Please design the small gear on a track motor's shaft. It drives a spur gear of 85 teeth, module 1.5, 20 degrees, 12 mm wide, at a centre distance of 96 mm.

The shaft is 14 mm in diameter with a 5 mm key, 10 mm long. Behind the gear it steps up to 18 mm. In front, an 18 mm washer and an M6 screw in the shaft's end hold the gear, so it must fill the 12 mm between step and washer.

The motor gives 10.5 N m continuously and 20 N m at peak, in both directions, with frequent reversals. The gears run in grease in a closed case, whose wall is 35 mm from the shaft's axis. The robot has a mass limit, so spare metal should go. We need 240 a year.

The centre distance fixes the tooth count: 2 x 96 / 1.5 - 85 = 43. The tip circle is 67.5 mm, which leaves 1.25 mm to the case.

At 20 N m the tooth force is 20 / 0.03225 = 620 N. Over a 12 mm face that is about 90 MPa at the tooth root, so wear and shock from reversing matter more than strength. I choose 42CrMo4, hobbed and induction-hardened, with the bore ground afterwards to run true. Each tooth is thinned by 0.1 mm for backlash.

The key stands 2 mm into the 2.3 mm deep keyway and presses on 2 x 10 mm: 20 / 0.007 / 20 = 143 MPa, which this steel takes.

Six 13 mm holes on a 39 mm circle remove about 75 g. They leave a 4.4 mm rim under the tooth roots and 6.5 mm between holes. The keyway points between two of them, where the hub is thickest.

The model, in build123d:

```python
"""Track pinion."""

import math
from functools import cache
from build123d import *

TRACK_MODULE = 1.5
PINION_TEETH = 43
TRACK_FACE = 12
GEAR_PLAY = 0.1
TRACK_MOTOR_SHAFT = 14
Z = Vector(0, 0, 1)
BELOW = (Align.CENTER, Align.CENTER, Align.MAX)
CUT = Mode.SUBTRACT


def polar(r, angle):
    return r * math.cos(math.radians(angle)), r * math.sin(math.radians(angle))


def circle_z(pcd, count, z, start=0):
    return [(*polar(pcd / 2, start + 360 * k / count), z) for k in range(count)]


def facing(points, way):
    return [Plane(point, z_dir=way).location for point in points]


def holes(points, way, d, depth):
    """Plain holes from points on a face that looks toward way."""
    with Locations(*facing(points, way)):
        Cylinder(d / 2, depth, align=BELOW, mode=CUT)


def upward(edges):
    face = Face(Wire(edges))
    return face if face.normal_at().Z > 0 else -face


def gear_outline(module, teeth, backlash, helix=0, shift=0):
    """Involute teeth of 20 degrees, the first one on +X; shift is in modules."""
    pitch_r = module * teeth / 2 / math.cos(math.radians(helix))
    pressure = math.atan(math.tan(math.radians(20)) / math.cos(math.radians(helix)))
    base, root, tip = pitch_r * math.cos(pressure), pitch_r + (shift - 1.25) * module, pitch_r + (shift + 1) * module
    thick = math.pi / 2 + 2 * shift * math.tan(math.radians(20))
    involute = lambda angle: math.tan(angle) - angle
    half = lambda r: math.degrees(thick / teeth - backlash / 2 / pitch_r + involute(pressure) - involute(math.acos(min(base / r, 1))))
    foot, edges = max(base, root), []
    flank = (foot, (foot + tip) / 2, tip)
    for k in range(teeth):
        mid, step = 360 * k / teeth, 360 / teeth
        edges += [Edge.make_three_point_arc(*(polar(r, mid + side * half(r)) for r in flank)) for side in (-1, 1)]
        edges.append(Edge.make_three_point_arc(*(polar(tip, mid + side * half(tip)) for side in (-1, 0, 1))))
        edges.append(Edge.make_three_point_arc(*(polar(root, mid + a) for a in (half(foot), step / 2, step - half(foot)))))
        if foot > root:
            edges += [Edge.make_line(*(polar(r, mid + side * half(foot)) for r in (root, foot))) for side in (-1, 1)]
    return upward(edges)


def keyway(bore, width, depth, z0, z1):
    """DIN 6885 keyway in a hub, on +X."""
    with Locations((0, 0, z0)):
        Box(bore / 2 + depth, width, z1 - z0, align=(Align.MIN, Align.CENTER, Align.MIN), mode=CUT)


@cache
def make_track_pinion():
    with BuildPart() as pinion:
        extrude(gear_outline(TRACK_MODULE, PINION_TEETH, GEAR_PLAY), amount=TRACK_FACE)
        holes(circle_z(39, 6, TRACK_FACE, 30), Z, 13, TRACK_FACE)
        holes([(0, 0, 0)], -Z, TRACK_MOTOR_SHAFT, TRACK_FACE)
        keyway(TRACK_MOTOR_SHAFT, 5, 2.3, 0, TRACK_FACE)
    return pinion.part


result = make_track_pinion()
```
